Please design the tube that carries the winding of a power pickup. It slides over a ferrite limb and keeps the wire off it.

Origin at the limb's root, on its axis:
- Limb: three ferrite blocks side by side, 60 wide and 14 high together, 31 long. The core's back closes one end. A 26 mm high pole tip is glued on at the other end after the coil is fitted.
- End flanges: two, each 1.5 thick, glued round the tube at its ends.
- Winding: litz 1.65 across, 48 turns in three layers of 16, wound straight on the tube. It must not stand higher than the pole tip.

The coil gives 310 V rms at 10 kHz and may warm up to 90 °C. The tube has to bear the pull of the winding. 1,600 are needed each year.

The tube closes a ring round the limb, so in metal it would be a shorted turn and take the pickup's power as heat. It is wound from glass cloth and resin instead, which insulates 310 V, stands 90 °C and stays stiff under the pull of the litz. A mandrel is all the tooling that 1,600 a year need.

The wall is 0.6 mm. Between the 14.4 mm bore and the top of the 26 mm pole tip there are 5.8 mm on each side. Three layers of litz take 3 × 1.65 = 4.95 mm, so 0.25 mm remains. A 0.9 mm wall would push the winding past the tip.

The bore gives the 14 mm limb 0.2 mm of play above and below. It is 66 mm wide, 3 mm more than the blocks at each end.

The tube is 30.5 mm long, 0.5 mm shorter than the limb, and passes through both flanges. With the limb's full 31 mm it would have no play in length, and one that is cut slightly long would hold the pole tip off the limb. Between the flanges 27.5 mm are left for 16 turns, which need 26.4 mm. The corners are rounded, with 1.6 mm outside.

The model, in CadQuery:

```python
"""Long coil former. Glass cloth and resin, wound to a tube that passes through both flanges and keeps the winding off the ferrite."""

import cadquery as cq

CORE_DEPTH = 61
CORE_T = 20
CORE_WALL = 7
NECK_H = 14
TIP_DEPTH = 23
LONG_BLOCKS = 3
FORMER_OVER, FORMER_H, FORMER_R, FORMER_T = 3, NECK_H + 0.4, 1, 0.6  # the bore is wider than the row of blocks, by FORMER_OVER at each end
NECK_L = CORE_DEPTH - CORE_WALL - TIP_DEPTH
FORMER_L = NECK_L - 0.5  # shorter than the limb, so that it never holds the pole tip off


def round_neck(blocks, over):
    """What lies within a distance of a bobbin's bore."""
    return (
        cq.Workplane("XY")
        .rect(blocks * CORE_T + 2 * (FORMER_OVER + over), FORMER_H + 2 * over)
        .extrude(FORMER_L)
        .edges("|Z")
        .fillet(FORMER_R + over)
    )


blocks = LONG_BLOCKS

result = round_neck(blocks, FORMER_T).cut(round_neck(blocks, 0))
```
